Each drive wheel of a baggage vehicle hangs on a rocker that swings 5° down and 3.5° up. I need the piece it swings on.

The rocker carries two dry flanged bushes of 16 mm bore, each 12 mm long, and measures 27.0 mm over their flanges. It sits between two steel lugs, which an M10 screw pulls together; the lugs can flex inward a little. The rocker must stay free after tightening, with 0.5 to 0.7 mm of side play and no shims.

With the spring at its stiffest setting, the wheel pushed fully up and braking, the pivot sees 330 N vertically and 225 N lengthwise. The wheel stands to one side of the rocker, which adds a tilting moment of about 48 N m. It lies 42 mm above a floor that gets wet, and nobody will grease it. 400 a year.

If the screw clamped the rocker itself, tightening would lock it. A sleeve between the lugs takes the clamp, and its length alone sets the play: 27.6 - 27.0 = 0.6 mm, whatever the lugs' welding does.

The bushes run on its outside, turned to 15.95 mm for a free fit in 16. The two loads add up to 400 N; over two bushes that is 400 / (2 × 12 × 16) = 1 MPa. The tilting moment weighs more: with the bushes' middles 15 mm apart it puts 48,000 / 15 = 3,200 N on each, or 17 MPa, which a composite dry bush still bears. The surface must not rust under them, hence 304 stainless and no coating to wear through.

The bore is 10.2 mm for the M10 screw. Chamfers of 0.5 mm at both ends lead the sleeve into the bushes without scraping them. They leave 94 mm² of end face, so I would hold the screw's tension to 15 kN, or 160 MPa. It is a plain turned part from bar.

The part in build123d (millimetres):

```python
"""Pivot sleeve. The bushes run on it."""

from build123d import *

LEAD_IN = 0.5
ROCKER_T = 25
PIVOT_D = 16
PIVOT_BORE = 10.2
BUSH_FLANGE = 1
PIVOT_GAP = ROCKER_T + 2 * BUSH_FLANGE + 0.6  # the sleeve's length: the lugs are clamped on it, so it alone sets the side play


def turned(*profile):
    """A solid of revolution about z from (radius, z) points."""
    with BuildPart() as part:
        with BuildSketch(Plane.XZ):
            Polygon(*profile, align=None)
        revolve(axis=Axis.Z)
    return part.part


PIVOT_SLEEVE_PROFILE = [(PIVOT_D / 2 - 0.025 - cut, z) for cut, z in ((LEAD_IN, 0), (0, LEAD_IN), (0, PIVOT_GAP - LEAD_IN), (LEAD_IN, PIVOT_GAP))]

result = turned((PIVOT_BORE / 2, 0), *PIVOT_SLEEVE_PROFILE, (PIVOT_BORE / 2, PIVOT_GAP))
```
